Cover the motor side of a leg drive, next to the wearer's clothes. Datum: motor axis and housing face; heights rise toward the leg.

- Housing outline: 80 mm wide, top edge at y = 36.5. The bottom edge is at y = −36.5 for the middle 32 mm, then rises outward at 18°.
- M3 threads at x = ±35, y = 0.
- A 61 mm square cap, 3 high, carries a 56 mm brake up to height 16.
- The brake's release lever has two ends, 41 mm from the axis and 28° below horizontal, 6 wide, at heights 3.6 to 7.6. They swing 8° each way and must be reached by finger, yet not catch on clothing.
- A link turns about y = −95.5, radius 48, up to height 13.
- A fixed steel key, 28 wide, lies between link and housing, 1.5 high. Cover it.

Stay below height 21. The brake is electric and gets warm. 120 a year, no moulds.

The cover must hug a tall round brake on a flat housing, clear a turning link and leave a lever within reach.

At 120 a year without a mould I print it in flame-retardant ABS, with walls of about 2 mm. It follows the housing's outline at a height of 8 mm. Only over the brake does it rise, as a 62 mm dome, to 18.5 mm. That leaves 1 mm round the brake and 0.5 mm over it. A 3 mm radius softens the dome's edge for clothing.

Both lower corners are cut back to 33.5 mm from the axis. The lever's ends lie in these notches, inside the outline, where a finger finds them and cloth slides past.

A tab runs down over the steel key with 0.8 mm of air. It is cut to a 49.5 mm radius about the link's axis, 1.5 mm clear of the link.

Two M3 screws sit in sunk wells, on 4 mm of solid plastic. The part is printed standing on its dome, with supports under the flat.

The model, in OpenSCAD:

```openscad
// Motor cover. Z is the motor's axis. The housing face lies at z = -14.5 and the leg is toward -Z, so a height over that face is -14.5 - z.

$fn = 180;

HIP_RANGE = [-21, 108];
DRIVE_HALF = 40;
STEP_Y = 59;
TONGUE_Y = 132;
MOTOR_Y = 95.5;
STEP_HALF = 16;
STEP_SLOPE = HIP_RANGE[1] - 90;  // the step slopes away, so that a link at its stop leaves 13 for a finger
MOTOR_FACE = -14.5;
EYE_R = 48;
EYE_IN = -16;
GROOVE_R = 44;
BRAKE_FACE = -17.5;
BRAKE_D = 56;
BRAKE_H = 13;
RELEASE_NOTCH = [-40, -7];
MOTOR_COVER_SCREWS = [[-35, MOTOR_Y], [35, MOTOR_Y]];
MOTOR_COVER_SEAT = -18.5;
COVER_WALL = 2;
SEAM_W = 1.2;
SEAM_DEPTH = 0.6;
DOME_SEAM_D = 32;
CLEAR = 3.4;  // M3

roof = EYE_IN - 0.8;
flat = BRAKE_FACE - 5;
dome = BRAKE_FACE - BRAKE_H - 2.5;
joint_axis = [0, -MOTOR_Y];
screws = [for (p = MOTOR_COVER_SCREWS) [p[0], p[1] - MOTOR_Y]];
rise = tan(STEP_SLOPE);
edge_chamfer = 1.5;
dome_fillet = 3;
eps = 0.01;

// Extrudes a sketch between two heights.
module prism(start, end) {
    translate([0, 0, start]) linear_extrude(end - start) children();
}

// A prism of a convex sketch, with its lower edge chamfered.
module chamfered_prism(start, end, c) {
    hull() {
        prism(start, start + eps) offset(delta = -c) children();
        prism(start + c, end) children();
    }
}

// The thick part of the drive, above the link's swing.
module motor_plan(corner, inset = 0) {
    half = DRIVE_HALF - inset;
    x = half - corner;
    low = STEP_Y + inset;
    hull() {
        polygon([[-STEP_HALF, low], [STEP_HALF, low], [0, TONGUE_Y - inset - corner]]);
        for (side = [-1, 1]) {
            translate([side * x, low + (x - STEP_HALF) * rise + corner / cos(STEP_SLOPE)]) circle(corner);
            translate([side * x, TONGUE_Y - inset - corner]) circle(corner);
        }
    }
}

module plate() {
    difference() {
        union() {
            // the slopes run on into the tab, so that the chamfers meet in a sharp inner corner
            chamfered_prism(flat, roof, edge_chamfer) translate(joint_axis) hull() {
                motor_plan(5);
                polygon([[-STEP_HALF, STEP_Y], [0, STEP_Y - STEP_HALF * rise], [STEP_HALF, STEP_Y]]);
            }
            // its tab covers the stop key
            chamfered_prism(flat, roof, edge_chamfer) translate(joint_axis)
                translate([-STEP_HALF, GROOVE_R]) square([2 * STEP_HALF, STEP_Y + 10 - GROOVE_R]);
        }
        prism(flat - eps, roof + eps) translate(joint_axis) circle(d = 2 * EYE_R + 3);
    }
    prism(roof - eps, MOTOR_FACE) translate(joint_axis) motor_plan(5);
}

module brake_dome() {
    r = BRAKE_D / 2 + 3;
    translate([0, 0, dome]) rotate_extrude() hull() {
        square([r - dome_fillet, dome_fillet]);
        translate([r - dome_fillet, dome_fillet]) circle(dome_fillet);
        translate([0, dome_fillet]) square([r, flat - dome - dome_fillet + eps]);
    }
}

module dome_seam() {
    inner = (DOME_SEAM_D - SEAM_W) / 2;
    outer = (DOME_SEAM_D + SEAM_W) / 2;
    translate([0, 0, dome]) rotate_extrude()
        polygon([[inner, -eps], [outer, -eps], [outer, 0], [DOME_SEAM_D / 2, SEAM_DEPTH], [inner, 0]]);
}

module release_notches() {
    x = BRAKE_D / 2 - 1;
    prism(flat - eps, MOTOR_FACE + eps) difference() {
        for (side = [0, 1])
            mirror([side, 0]) translate([x, RELEASE_NOTCH[0]])
                square([2 * DRIVE_HALF - x, RELEASE_NOTCH[1] - RELEASE_NOTCH[0]]);
        circle(d = BRAKE_D + 11);
    }
}

difference() {
    union() {
        difference() {
            union() {
                plate();
                brake_dome();
            }
            dome_seam();
            prism(flat + COVER_WALL, MOTOR_FACE + eps) translate(joint_axis) motor_plan(3, COVER_WALL + 0.2);
            prism(dome + COVER_WALL, MOTOR_FACE + eps) circle(d = BRAKE_D + 2);
        }
        for (p = screws)
            prism(flat + COVER_WALL - eps, MOTOR_FACE) translate(p) circle(d = 8.4);
    }
    release_notches();  // the brake lever's ends lie sunk in these notches
    for (p = screws) {
        prism(flat - eps, MOTOR_COVER_SEAT) translate(p) circle(d = 6);
        prism(flat - eps, MOTOR_FACE + eps) translate(p) circle(d = CLEAR);
    }
}
```
